We need a shelf for the starter battery at the back of a tracked mower's hull. The battery is 175 mm long (fore and aft), 242 wide and 190 high, with edges rounded by 4, and weighs 15.5 kg. Take the inner face of the hull's rear wall as datum. The hull's side plates are 544 apart inside, and only they can carry the shelf. The rear wall has an opening whose sill stands 12 above the shelf's top face; the battery goes in and out over it.

A hold-down strap with two M8 bolts crosses the battery 88 ahead of the datum, the bolts 150 to each side of the middle. The machine works on 45° slopes, so the battery must not creep forward. Allow for 5 g jolts. 150 a year.

The shelf spans 544 mm between the side plates and carries 15.5 kg × 5 g = 760 N. It is laser-cut from 4 mm S235 and folded once, then welded to both sides.

The fold is a 28 mm lip along the front edge, and it does two jobs. It stops the battery sliding forward: wall and lip face are 176 apart, so a 175 battery has 0.5 at each end. It also stiffens the span. The bending moment is about 80 N m; a flat 176 × 4 strip would see 170 MPa, while with the lip it is about 67.

The rear edge stays flat and meets the wall, whose sill holds the battery at that end. The inside radius is 4, to suit the battery's rounded lower edge. Two 9 mm holes, 150 each side of the middle, pass the strap bolts.

CAD program (CadQuery, mm):

```python
"""Battery tray. x runs forward, y to the left, z up. The origin is on the shelf's top face,
midway between the side plates and 88 ahead of the rear wall's inner face."""

import cadquery as cq

SIDES = (-1, 1)
CLEAR = {4: 4.5, 5: 5.5, 6: 6.6, 8: 9, 10: 11, 12: 13.5, 16: 17.5, 24: 26}  # ISO 273, medium
HULL_Y = 280
HULL_T = 8
HULL_IN = HULL_Y - HULL_T
BATTERY = (175, 242, 190)
STRAP_BOLT = 150

t = 4
radius = 4  # inside the bend
half = BATTERY[0] / 2 + 0.5

tray = (
    cq.Workplane("XZ")
    .moveTo(-half, -t)
    .lineTo(half - radius, -t)
    .tangentArcPoint((radius + t, radius + t))
    .lineTo(half + t, 28)
    .lineTo(half, 28)
    .lineTo(half, radius)
    .tangentArcPoint((-radius, -radius))
    .lineTo(-half, 0)
    .close()
    .extrude(HULL_IN, both=True)
)
tray = (
    tray.copyWorkplane(cq.Workplane("XY"))
    .pushPoints([(0, s * STRAP_BOLT) for s in SIDES])
    .hole(CLEAR[8], t)
)

result = tray
```
